- The turning centre of a powered leg at the hip of a child's gait trainer. It rocks through about 34° on a fixed axle.
- Datum: hip axis, and the middle of the hub's length.
- Two 20 × 42 × 12 ball bearings, outer faces 109 mm apart. A 25 mm spacer tube lies between them on the axle.
- A 10 mm drive lever is joined round the hub, its middle plane 47.6 mm toward the child.
- A rectangular thigh tube, 25 fore and aft by 35 along the axis, hangs from the hub, centred 11.5 mm away from the child.
- One part must serve both legs, which are mirror images.
- Foot load: 500 N, 75 mm toward the child from the datum.
- Room: 28 mm radius.
- 600 a year.

Bearing reactions settle the layout first. The bearings' middles are 97 mm apart, and the foot load lies outside them, so the nearer one carries 500 × (75 + 48.5) / 97 = 637 N. That is modest for this size.

I use thick S235 tube, 50 outside and 38 inside, because lever and thigh are welded on. It leaves 4 mm round each 42 mm bearing seat, and a shoulder behind the ring.

The lever's weld lies right over one seat and would pull it out of round. The seats are therefore left 0.3 mm small on the radius and finished after welding, with a tight fit, because the outer rings turn under load.

The thigh stands on a milled flat, 22.5 from the axis. It still leaves 3.5 mm of wall. The flat is 69 long and centred: along the axis it covers the thigh tube with 5.5 mm to spare on whichever side it is offset, so one hub suits both legs. Fore and aft it is only 21.8 wide, so the 25 mm tube overhangs it by 1.6 mm at front and rear; the gap there grows to 0.85 mm, and the weld must fill it. It ends 8 mm short of the bearing seats.

CAD program (FreeCAD, mm):

```python
"""Hip hub. The hip axis is z, and the thigh tube, or stem, hangs toward +x. stock: what stays in the bearing seats until lever and stem are welded on."""

import FreeCAD as App
import Part
from FreeCAD import Vector

HUB_D = 50
HUB_BORE = 38
HUB_L = 109
HUB_FLAT = 22.5
HUB_FLAT_L = 69
BEARING = (20, 42, 12)


def turned(points):
    """Half the section (radius, z) of a round piece."""
    corners = [Vector(x, 0, z) for x, z in points]
    return Part.Face(Part.makePolygon(corners + corners[:1]))


stock = 0

r, seat, half = HUB_D / 2, BEARING[1] / 2 - 0.01 - stock, HUB_L / 2  # N7: the outer rings turn under load
end = [(r, half - 0.5), (r - 0.5, half), (seat + stock + 0.5, half), (seat, half - 0.5 - stock), (seat, half - BEARING[2]), (HUB_BORE / 2, half - BEARING[2])]
hub = turned(end + [(x, -z) for x, z in end[::-1]]).revolve(Vector(0, 0, 0), Vector(0, 0, 1), 360)
# the thigh stem stands on this flat
hub = hub.cut(Part.makeBox(10, HUB_D, HUB_FLAT_L, Vector(HUB_FLAT, -HUB_D / 2, -HUB_FLAT_L / 2)))

result = hub
Part.show(result)
```
